Two pivots are wanted for the link of a gauge movement, one at each end. Both should be the same part.

- **Link:** brass, 0.8 mm thick, eyes reamed to 3.5 mm. It must turn freely on the pivot and not come off.
- **Mounting at one end:** an arm 0.5 mm thick with a 2.1 mm hole.
- **Mounting at the other:** a lever 1 mm thick with a slot 2.1 mm wide. Here the pivot is slackened, moved and tightened again when the gauge is calibrated.
- **Behind each mounting:** an M2 nut, 1.6 mm high.
- **Access:** from the front, with a small screwdriver. The dial, fitted later, is 6.5 mm in front of the mounting face.
- **Load:** 0.4 N across the pivot.
- **Environment:** dry, without oil, -60 to +60 °C.
- **Quantity:** 20,000 a year.

A shoulder screw does both jobs: the thread clamps, and the shoulder is the bearing. The nut pulls the shoulder against the arm or lever, so the link stays free however tight the screw is.

The shoulder is 3.45 mm in diameter, which leaves 0.05 mm in the eye, and 1 mm long for a link of 0.8 mm. On the slotted lever it bears on 0.67 mm at each side of the slot, so it holds wherever it is set.

The 5 mm head overlaps the eye by 0.75 mm all round. It is 1.2 mm high with a slot 0.6 mm wide and deep. Shoulder and head stand 2.2 mm high, far from the dial.

The M2 thread is 3.5 mm long. Lever and nut take 2.6 mm of it, so the nut is always filled.

At the arm the nut needs a washer. A rolled thread without an undercut can stop two pitches, 0.8 mm, short of the shoulder, and the arm is only 0.5 mm thick, so the nut alone could bind 0.3 mm too early. A plain M2 washer, 5 mm across and 0.3 mm thick, makes up this length, and the countersink in the nut leaves a little to spare. The movement's designer is asked to add it under that nut. Arm, washer and nut then take 2.4 mm of the thread. The lever is 1 mm thick and needs no washer.

The diameters grow step by step from thread to head, without an undercut. So the screw can be cold headed from nickel silver wire and its thread rolled, which suits 20,000 a year and wastes little metal.

CAD program (build123d, mm):

```python
"""Link screw."""

from build123d import *

UP, DOWN = (Align.CENTER, Align.CENTER, Align.MIN), (Align.CENTER, Align.CENTER, Align.MAX)
PIVOT_PLAY = 0.05
EYE_D = 3.5
SLOT_W = 0.6
SLOT_DEPTH = 0.6
LINK_SCREW = [(2, 3.5), (EYE_D - PIVOT_PLAY, 1), (5, 1.2)]  # M2 with a shoulder for the link


def stepped(steps, bore=0, lead_in=(0, 0)):
    """A round piece that stands on z = 0, with a chamfer at either end."""
    with BuildPart() as body:
        for n, (d, length) in enumerate(steps):
            with Locations((0, 0, height(steps[:n]))):
                Cylinder(d / 2, length, align=UP)
        for end, size in zip((0, -1), lead_in):
            if size:
                chamfer(body.edges().sort_by(Axis.Z)[end], size)
        if bore:
            Hole(bore / 2)
    return body.part


def height(steps):
    return sum(length for _, length in steps)


steps = LINK_SCREW

with BuildPart() as screw:
    add(stepped(steps))
    with Locations((0, 0, height(steps))):
        Box(steps[-1][0], SLOT_W, SLOT_DEPTH, align=DOWN, mode=Mode.SUBTRACT)

result = screw.part
```
